At the nape of a toy robot's gearbox a turning socket is wanted, into which children later plug a drill bit; the bit will be designed to suit. It goes on a plain 2 mm steel shaft by hand. From the shaft's end, the last bearing lies 6.75 mm back, and the gearbox's nose wall runs from 5.5 to 6.8 mm forward, with a 6.65 mm hole on the shaft's axis. The gearbox closes round the shaft in two halves, so the piece may be wider inside than the hole. It turns at 58 rpm, takes 5.8 mN m if the bit jams, and must not come out when the bit is pulled. Volume: 200,000 a year.

Pulling out the bit would also pull this piece off a plain shaft. An 8 mm collar, 1.2 mm thick, therefore sits behind the nose wall with its 6.65 mm hole, about 0.25 mm from it. The pull goes into the gearbox, and the fit on the shaft carries only torque.

The stem takes 6.6 mm of the shaft, which leaves 0.15 mm to the bearing. Three ribs, 4.3 mm long and 0.04 mm tight, grip it. I estimate 35 mN m before they slip, against 5.8 needed; that is to be tested.

Outside, a cup 6.4 mm across stands about 5 mm proud. It has a round mouth of 4.2 mm to guide the bit and a hexagon, 3.4 mm across flats, to drive it. A smaller hole cores the middle and leaves a 1.2 mm floor over the shaft. It is moulded in ABS and parted at the collar, its widest place, so that both ends draw freely.

The model, in CadQuery:

```python
"""Drill socket. Its collar lies behind the gearbox's nose, and a hexagon in its cup drives the bit.
z runs outward from the stem's inner end, and the steel shaft ends at z = 6.6. DRILL_START, SOCKET_START, SOCKET_COLLAR and SOCKET_END
are places on the same axis, counted from the middle of the gearbox's cross shaft, 21.4 behind the steel shaft's end."""

from math import cos, radians, tan
import cadquery as cq

RIB = 1.2
DRAFT, SLIM_DRAFT = 1, 0.6  # of walls; of ribs, pegs and sockets
LEAD = 0.3  # lead-in of pegs and sockets
GRIP, SLIP = 0.04, 0.14  # ribs are so much tighter than the steel that they hold, and a socket's hole between them so much wider
GRIP_W = 0.25
DRILL_START = 3.4
SOCKET_START, SOCKET_STEM_D, SOCKET_D, SOCKET_END, SOCKET_BORE = 14.8, 4.2, 6.4, 33.3, 4.2
SOCKET_COLLAR, SOCKET_COLLAR_D, SOCKET_HEX, SOCKET_GRIP_L = (25.4, 26.6), 8, 3.4, 4
SHAFT_D = 2
SHAFT_L = 18


def level(z):
    return cq.Workplane("XY", origin=(0, 0, z))


def bore(d, depth, fit=3):
    """The room of a plain bore along z: a lead-in, a drafted mouth, and a straight end that fits."""
    mouth = max(depth - fit - LEAD, 0)
    wide = d / 2 + mouth * tan(radians(SLIM_DRAFT))
    points = [(0, 0), (wide + LEAD, 0), *([(wide, LEAD)] if mouth else []), (d / 2, LEAD + mouth), (d / 2, depth), (0, depth)]
    return cq.Workplane("XZ").polyline(points).close().revolve(360, (0, 0), (0, 1))


def socket(d, depth, reach, grip, tight, crest):
    """The room of a push fit along z for a peg that goes in so far: a drafted bore that pilots it, and three pointed ribs that grip its end.
    The boss springs between the ribs, so that they last through rebuilding."""
    start, r, mouth = reach - LEAD - grip, (d - tight) / 2, (d + SLIP) / 2 + depth * tan(radians(SLIM_DRAFT))
    room = (
        cq.Workplane("XZ")
        .polyline([(0, 0), (mouth + LEAD, 0), (mouth, LEAD), ((d + SLIP) / 2, depth), (0, depth)])
        .close()
        .revolve(360, (0, 0), (0, 1))
    )
    tip = r - crest / 2
    rib = (
        level(start)
        .polyline([(tip, 0), (tip + 0.5, -0.5), (tip + 0.5, 0.5)])
        .close()
        .extrude(depth - start)
        .cut(level(start).circle(r).extrude(depth - start))
    )
    for angle in (30, 150, 270):
        room = room.cut(rib.rotate((0, 0, 0), (0, 0, 1), angle))
    return room


def downward(z):
    return cq.Workplane(cq.Plane(origin=(0, 0, z), xDir=(-1, 0, 0), normal=(0, 0, -1)))


under, over, end = (along - SOCKET_START for along in (*SOCKET_COLLAR, SOCKET_END))
seat = DRILL_START + SHAFT_L - SOCKET_START

result = (
    downward(under).circle((SOCKET_STEM_D + 0.2) / 2).extrude(under, taper=SLIM_DRAFT)
    .union(level(under).circle(SOCKET_COLLAR_D / 2).extrude(over - under))
    .union(level(over).circle(SOCKET_D / 2).extrude(end - over, taper=SLIM_DRAFT))
    .cut(bore(SOCKET_BORE, 2).rotate((0, 0, 0), (1, 0, 0), 180).translate((0, 0, end)))
    .cut(downward(end - 2).polygon(6, SOCKET_HEX / cos(radians(30))).extrude(end - 2 - over, taper=SLIM_DRAFT))
    .cut(downward(over).circle(SHAFT_D / 2).extrude(over - seat - RIB, taper=DRAFT))
    .cut(socket(SHAFT_D, seat, seat, SOCKET_GRIP_L, GRIP, GRIP_W))
)
```
